Insert for a toy dinosaur's lower jaw: it shows teeth and tongue, hinges the jaw and works the roar switch. Datum: hinge axis and mid-plane, in the jaw's frame; x rearward, z up, mm.

- Hinge pin 1.5. The head leaves 12.3 either side for the hinge and stops the open jaw with a face 2.7 from the axis, which then slopes down and forward at 38° to x.
- Jaw shell: seats at z = -9.3 with 2.2 holes at x = -31 and -20, for 2 mm screws 5 long from z = -10.3. Its rim dips to z = -4.5.
- Shut, 24° from open, the palate's underside is an arc of radius 78.8 about (-16.7, 76.7). The teeth must land on it together.
- Shut, the switch plunger, 3 across, must be pushed to (-5.8, 6.0).
- Spring round the hinge: bore 3.8, wire 0.6, from y = -9.4 to -5.8; one leg presses on the mouth's floor.
- Squeeze: 25 N at the chin, 46 ahead of the hinge.
- 120,000 a year; blunt tips.

Teeth, tongue, hinge and switch lug must keep their places to each other, so they are one ABS moulding. Slides form the two hinge eyes.

The squeeze puts 25 × 46 / 21.8 = 53 N on the teeth. Twelve cheek teeth are each cut to the length at which they touch the palate's arc together; shared evenly, that is about 4.4 N each. The pin's 0.2 mm play can let the jaw tip on the foremost pair, 30.5 ahead of the hinge. These then take 25 × 46 / 30.5 = 38 N, or 19 N each: 2.4 MPa on a 3.15 mm root, which ABS bears easily. Eight front teeth complete the row. All tips have 0.95 mm radius.

The hinge arms are 2.4 mm thick, from 9.6 to 12 mm off the mid-plane, with 1.7 mm bores for the pin. The slanted rear of the arms is the open stop.

A 3.6 mm arbor on the left arm carries the coil, and a rib on the floor, 0.2 mm beside the wire, keeps it there. A lug 2 mm thick rises behind the tongue to the plunger.

Two 4.2 mm bosses stand on the shell's seats and give the screws 4 mm of thread.

The part in CadQuery (millimetres):

```python
"""Lower teeth."""

import math
import cadquery as cq

HEAD_UP = 70
JAW_UP = 42
BITE = 24
CHIN = ((-46.5, -0.1, 1.1, 0.6, 2.4, 0), (-46.2, -6.5, 7.5, 6.5, 2.4, 0), (-41.5, -11, 12, 11.8, 2.6, 0), (-35, -12.8, 13.8, 14.4, 2.8, 0),
        (-27, -13.2, 14.2, 15.7, 2.9, 0), (-17, -12.3, 13.3, 16, 2.9, 0), (-8, -11.3, 12.3, 15.7, 2.9, 0), (0, -10, 11, 15, 2.9, 0))
ZINC = 1
RIB = 1.3
DRAFT = 1
PLAY = 0.2
PILOT = 1.55
BOSS = 4.2
LEAD_IN = 0.3
LIP_R, LIP_AT, LIP_T = 77, (-22, 75.3), 1.8
BARREL_R = 6.7
PIN_D = 1.5
BOARD_Z = 10
SWITCH_X = -6.2
SWITCH_H = 3.4
PLUNGER_H = 2
SWITCH_TRAVEL = 1
WIRE_D = 0.6
COIL_R = 2.2
COILS = 5
COIL_PITCH = 0.7
SPRING_Y = -9.1
SPRING_LEAN = 75
SPRING_FOOT = -7.2
ARBOR_D = 3.6
ARBOR_END = 5.2
MOUTH_FLOOR = -4.8
FLOOR_T = 1.3
GUM_TOP = -3.2
TONGUE_TOP = -3.3
FRONT_TEETH = ((-40.3, 1.7, -0.6), (-39.2, 4.9, -0.6), (-36.9, 7.5, -0.7), (-33.9, 9.2, -0.7))  # x, y, tip
CHEEK_TEETH, TOOTH_TIP = ((-30.5, 10.1), (-27, 10.4), (-23.5, 10.5), (-20, 10.5), (-16.5, 10.5), (-13, 10.5)), 0.95  # all meet the palate together
FLOOR_RIBS = ((-27, -4.6, 9.4, 11), (-27, -8.6, 5.4, 6.8))  # x from and to, y from and to
HINGE_Y, EYE_HUB, HINGE_LEAN, FLOOR_END = (9.6, 12), 2.6, 52, -4.1
JAW_SCREWS, JAW_SCREW_Z = (-31, -20), -10.3


def polar(r, angle, about=(0, 0)):
    return about[0] + r * math.cos(math.radians(angle)), about[1] + r * math.sin(math.radians(angle))


def swung(point, angle):
    return polar(math.hypot(*point), math.degrees(math.atan2(point[1], point[0])) + angle)


GAPE = HEAD_UP - JAW_UP
SHUT = GAPE - BITE  # what is left between the frames of head and jaw when the teeth meet
SPRING_TIP = swung((SPRING_FOOT, MOUTH_FLOOR + WIRE_D / 2), GAPE - SPRING_LEAN)
SPRING_ARM = math.sqrt(math.hypot(*SPRING_TIP) ** 2 - COIL_R ** 2)
SPRING_WRAP = 360 * COILS - math.degrees(math.atan2(SPRING_TIP[1], SPRING_TIP[0]) + math.atan2(SPRING_ARM, COIL_R))
SPRING_RISE = COIL_PITCH * SPRING_WRAP / 360


def row_at(rows, t):
    """The row at t (0 to 1) on the cubic spline that the rows steer."""
    last = len(rows) - 3
    knots, t = [0, 0, 0, *range(last + 1), last, last, last], t * last
    span = min(max(int(t), 0), last - 1)
    near = list(rows[span:span + 4])
    for level in (1, 2, 3):
        for j in range(3, level - 1, -1):
            share = (t - knots[span + j]) / (knots[span + j + 4 - level] - knots[span + j])
            near[j] = [a + (b - a) * share for a, b in zip(near[j - 1], near[j])]
    return near[3]


def skin_point(rows, t, angle):
    x, low, high, half, full, lift = row_at(rows, t)
    c, s = math.cos(angle), math.sin(angle)
    k = (abs(c) ** full + abs(s) ** full) ** (-1 / full)
    return cq.Vector(x, half * c * k, (low + high) / 2 + (high - low) / 2 * (s * k + lift * (1 - (s * k) ** 2)))


def skin(rows, wall=0.0, seam=0, count=24, around=20):
    """A smooth body lofted along X; with wall, the body that lies so far inside it."""
    fine = [row_at(rows, k / 200) for k in range(201)]
    run = [0]
    for a, b in zip(fine, fine[1:]):
        run.append(run[-1] + math.hypot(b[0] - a[0], max(abs(q - p) for p, q in zip(a[1:4], b[1:4]))))
    sections = []
    for i in range(count):
        s = run[-1] * i / (count - 1)
        k = min(sum(r <= s for r in run) - 1, 199)
        t, ring = (k + (s - run[k]) / (run[k + 1] - run[k])) / 200, []
        for j in range(around):
            a = math.radians(seam + 360 * j / around)
            across = skin_point(rows, t, a + 0.02) - skin_point(rows, t, a - 0.02)
            along = skin_point(rows, t + 0.002, a) - skin_point(rows, t - 0.002, a)
            ring.append(skin_point(rows, t, a) - across.cross(along).normalized() * wall)
        if i in (0, count - 1):
            x = sum(p.x for p in ring) / around
            ring = [cq.Vector(x, p.y, p.z) for p in ring]
        way = ((ring[1] - ring[-1]) * 8 - (ring[2] - ring[-2])) * (1 / 12)
        edge = cq.Edge.makeSpline([*ring, ring[0]], tangents=[way, way], parameters=list(range(around + 1)), scale=False)
        sections.append(cq.Wire.assembleEdges([edge]))
    return cq.Solid.makeLoft(sections)


def prism(x0, x1, y0, y1, start, end, draft=0):
    """A rectangle at height start, drawn to end and narrowing by the draft."""
    return (cq.Workplane("XY", origin=((x0 + x1) / 2, (y0 + y1) / 2, start))
            .rect(x1 - x0, y1 - y0).extrude(end - start, taper=draft))


def link(a, ra, b, rb, width):
    """A plate round two circles, seen from the side."""
    way = math.degrees(math.atan2(b[1] - a[1], b[0] - a[0]))
    side = math.degrees(math.acos((ra - rb) / math.dist(a, b)))
    a1, a2, b1, b2 = polar(ra, way + side, a), polar(ra, way - side, a), polar(rb, way + side, b), polar(rb, way - side, b)
    return (cq.Workplane("XZ", origin=(0, width / 2, 0))
            .moveTo(*a1).threePointArc(polar(ra, way + 180, a), a2)
            .lineTo(*b2).threePointArc(polar(rb, way, b), b1)
            .close().extrude(width))


def stroke(points, width):
    """The outline of a line of that width."""
    ways = [(cq.Vector(*b) - cq.Vector(*a)).normalized() for a, b in zip(points, points[1:])]
    aside = [cq.Vector(-(a + b).y, (a + b).x, 0) * (width / 2 / (1 + a.dot(b))) for a, b in zip(ways[:1] + ways, ways + ways[-1:])]
    return [(p[0] + s.x * way, p[1] + s.y * way) for way in (1, -1) for p, s in list(zip(points, aside))[::way]]


def tooth(d, length, root=0.6):
    """A round-tipped cone standing on z = 0, with its root below."""
    reach = math.hypot(d / 2, length - TOOTH_TIP)
    slope = math.degrees(math.atan2(TOOTH_TIP - length, d / 2) + math.acos(TOOTH_TIP / reach))
    centre = (0, length - TOOTH_TIP)
    flank = polar(TOOTH_TIP, slope, centre)
    return (cq.Workplane("XZ")
            .moveTo(0, -root).lineTo(d / 2 + 0.02 * root, -root).lineTo(d / 2, 0).lineTo(*flank)
            .threePointArc(polar(TOOTH_TIP, (slope + 90) / 2, centre), (0, length))
            .close().revolve(360, (0, 0, 0), (0, 1, 0)))


def gum_line(out, z):
    """The horseshoe that the lower teeth stand on, reaching by out to either side of their line."""
    half = [*(spot[:2] for spot in FRONT_TEETH), *CHEEK_TEETH, (-9, CHEEK_TEETH[-1][1])]
    line = [*((x, -y) for x, y in half[::-1]), *half]
    rim = [cq.Vector(x, y, z) for x, y in stroke(line, 2 * out)]
    one, other = rim[:len(line)], rim[len(line):]
    return cq.Wire.assembleEdges([cq.Edge.makeSpline(one), cq.Edge.makeLine(one[-1], other[0]),
                                  cq.Edge.makeSpline(other), cq.Edge.makeLine(other[-1], one[0])])


under = MOUTH_FLOOR - FLOOR_T
heel = polar(EYE_HUB, -HINGE_LEAN)
reach = (heel[1] - under) / math.cos(math.radians(HINGE_LEAN))
roof = swung(LIP_AT, -SHUT)
biting = [(x, y, roof[1] - math.sqrt((LIP_R + LIP_T + TOOTH_TIP) ** 2 - (x - roof[0]) ** 2) + TOOTH_TIP) for x, y in CHEEK_TEETH]
lug = swung((SWITCH_X, BOARD_Z - SWITCH_H - PLUNGER_H + SWITCH_TRAVEL - 1.4), -SHUT)

arm = (
    cq.Workplane("XZ", origin=(0, 1 - HINGE_Y[0], 0))
    .moveTo(*heel)
    .threePointArc(polar(EYE_HUB, (95 - HINGE_LEAN) / 2), polar(EYE_HUB, 95))
    .lineTo(-8.2, 1.9)
    .lineTo(-10, 0.4)
    .lineTo(-10.4, under)
    .lineTo(*polar(reach, -HINGE_LEAN - 90, heel))
    .close()
    .extrude(5)
    .intersect(prism(-12, 5, -HINGE_Y[1] - 0.06, -HINGE_Y[0] + 0.06, under, 4, 0.6))
)

teeth = prism(-50, -BARREL_R + 0.6, -20, 20, under, MOUTH_FLOOR).intersect(skin(CHIN, ZINC + 0.15, 90))
teeth = teeth.union(prism(-9, FLOOR_END, -HINGE_Y[0] - 1, HINGE_Y[0] + 1, under, MOUTH_FLOOR))
gum = cq.Solid.makeLoft([gum_line(1.35, MOUTH_FLOOR - 0.3), gum_line(0.95, GUM_TOP)], True)
teeth = teeth.union(cq.Workplane(obj=gum))
for x, y, tip in (*FRONT_TEETH, *biting):
    for side in (-1, 1):
        teeth = teeth.union(tooth(3.15, tip - GUM_TOP + 0.5, 1.4).translate((x, side * y, GUM_TOP - 0.5)))
tongue = (
    cq.Workplane("XZ", origin=(-22.5, 0, TONGUE_TOP - 17))
    .moveTo(-33, 0)
    .ellipseArc(33, 17, 180, 360)
    .close()
    .revolve(360, (0, 0, 0), (1, 0, 0))
    .intersect(prism(-40, -8, -8.6, 8.6, MOUTH_FLOOR - 0.5, 0))
)
teeth = teeth.union(tongue)
teeth = teeth.union(arm).union(arm.mirror("XZ"))
inside = skin(CHIN, ZINC + 0.3, 90)
for rib in FLOOR_RIBS:
    floor_rib = prism(*rib, under + 0.3, -14, DRAFT).intersect(inside)
    teeth = teeth.union(floor_rib).union(floor_rib.mirror("XZ"))

# switch lug and screw bosses
teeth = teeth.union(link((lug[0], under + 1), 1.55, lug, 1.4, 6).intersect(prism(-12, 0, -1, 1, under + 0.5, 9, 0.6)))
boss_h = under + 0.3 - (JAW_SCREW_Z + ZINC)
for x in JAW_SCREWS:
    boss = cq.Solid.makeCone(BOSS / 2, BOSS / 2 + boss_h * math.tan(math.radians(DRAFT)), boss_h,
                             cq.Vector(x, 0, JAW_SCREW_Z + ZINC), cq.Vector(0, 0, 1))
    teeth = teeth.union(cq.Workplane(obj=boss))
    teeth = teeth.cut(cq.Workplane("XY", origin=(x, 0, -12)).circle(PILOT / 2).extrude(MOUTH_FLOOR + 12))

# the spring's arbor, and the rib that keeps its leg and so its coil on it
teeth = teeth.union(cq.Workplane("XZ", origin=(0, -ARBOR_END, 0)).circle(ARBOR_D / 2).extrude(HINGE_Y[0] + 0.5 - ARBOR_END))
beside = SPRING_Y + SPRING_RISE + WIRE_D / 2 + PLAY
teeth = teeth.union(prism(SPRING_FOOT - 1.5, FLOOR_END - 0.2, beside, beside + RIB, MOUTH_FLOOR - 0.5, MOUTH_FLOOR + 2, DRAFT))

# the hinge pin's hole, with a lead-in chamfer at either end
teeth = teeth.cut(cq.Workplane("XZ", origin=(0, 20, 0)).circle((PIN_D + PLAY) / 2).extrude(40))
for side in (-1, 1):
    mouth = cq.Solid.makeCone((PIN_D + PLAY) / 2 + LEAD_IN + 0.1, (PIN_D + PLAY) / 2 - 0.1, LEAD_IN + 0.2,
                              cq.Vector(0, side * (HINGE_Y[1] + 0.1), 0), cq.Vector(0, -side, 0))
    teeth = teeth.cut(cq.Workplane(obj=mouth))

result = teeth
```
